Design the hub for the rubber-tyred wheels of a small welding carriage. Each carriage has four, so 1,600 a year.

The datum is the outer face of the axle's bearing; distances run outward:
- The bearing's inner ring is 15.1 mm across. Its outer ring stands still, level with it.
- Screw heads on the chassis reach 1.5 mm out, behind the tyre.
- The axle is 10 mm across and ends at 28.85 mm. A key, 3 mm wide and 14 mm long, stands 1.2 mm proud, centred at 8.85 mm.
- An M10 nut, 16 mm across flats and 8.4 mm high, on a washer of 20 × 2 mm, clamps the hub to the inner ring.
- The tyre is 50 mm across and 20 mm wide, centred at 14.85 mm.
- Load: 105 N and 1.1 N m.

The hub may touch only the bearing's turning ring, so it starts with a nose of 15 mm diameter. This is 4.85 mm long, which puts the tyre's inner face over 3 mm clear of the screw heads.

The axle ends 4 mm beyond the wheel's outer face. A recess, 34 mm across and 7 mm deep, takes the washer and more than half of the nut, so the nut gets its full thread and a socket still fits round it. Between nose and recess 13 mm of solid disc remains, and the bore is 17.85 mm long, which covers the key.

The rim is 41 mm across with a 3.5 mm wall, leaving 4.5 mm for rubber. The torque puts 1.1 / 0.005 = 220 N on the key. Over 11 × 1.2 mm that is 17 MPa, low for 6061-T6.

The piece is turned from bar in two settings. The bore runs right through, so the keyway can be broached.

The model, in CadQuery:

```python
"""Wheel hub. Along z, measured from the middle of the axle."""

import cadquery as cq

LEAD_IN = 0.5
WASHER = {4: (4.3, 9, 0.8), 5: (5.3, 10, 1), 6: (6.4, 12, 1.6), 8: (8.4, 16, 1.6), 10: (10.5, 20, 2)}  # ISO 7089: bore, outside, thickness
HALF_WIDTH = 62
WHEEL_WIDTH = 20
RIM_D = 41
WHEEL_X = 69
NUT_X = 84
AXLE_END_D = 10
BEARING_WIDTH = 8
BEARING_FLANGE = 2
AXLE_FLOAT = 0.3  # gap between one bearing's flange and the chassis; the flange at the axle's other end is seated
BEARING_X = HALF_WIDTH + AXLE_FLOAT / 2 + BEARING_FLANGE - BEARING_WIDTH
HUB_KEY = (3, 14, 1.8)

HUB_BACK, HUB_FACE, HUB_NOSE_D, HUB_RECESS_D = BEARING_X + BEARING_WIDTH, WHEEL_X + WHEEL_WIDTH, 15, 34
HUB_FLOOR, HUB_KEYWAY = NUT_X - WASHER[10][2], AXLE_END_D / 2 + 1.4

profile = [
    (AXLE_END_D / 2 + LEAD_IN, HUB_BACK),
    (HUB_NOSE_D / 2 - 0.3, HUB_BACK),
    (HUB_NOSE_D / 2, HUB_BACK + 0.3),
    (HUB_NOSE_D / 2, WHEEL_X),
    (RIM_D / 2, WHEEL_X),
    (RIM_D / 2, HUB_FACE),
    (HUB_RECESS_D / 2 + 1, HUB_FACE),
    (HUB_RECESS_D / 2, HUB_FACE - 1),
    (HUB_RECESS_D / 2, HUB_FLOOR),
    (AXLE_END_D / 2, HUB_FLOOR),
    (AXLE_END_D / 2, HUB_BACK + LEAD_IN),
]
hub = cq.Workplane("XZ").polyline(profile).close().revolve(360, (0, 0, 0), (0, 1, 0))

keyway = cq.Workplane("XY", origin=(0, 0, HUB_BACK)).box(
    HUB_KEYWAY, HUB_KEY[0], HUB_FACE - HUB_BACK, centered=(False, True, False)
)

result = hub.cut(keyway)
```
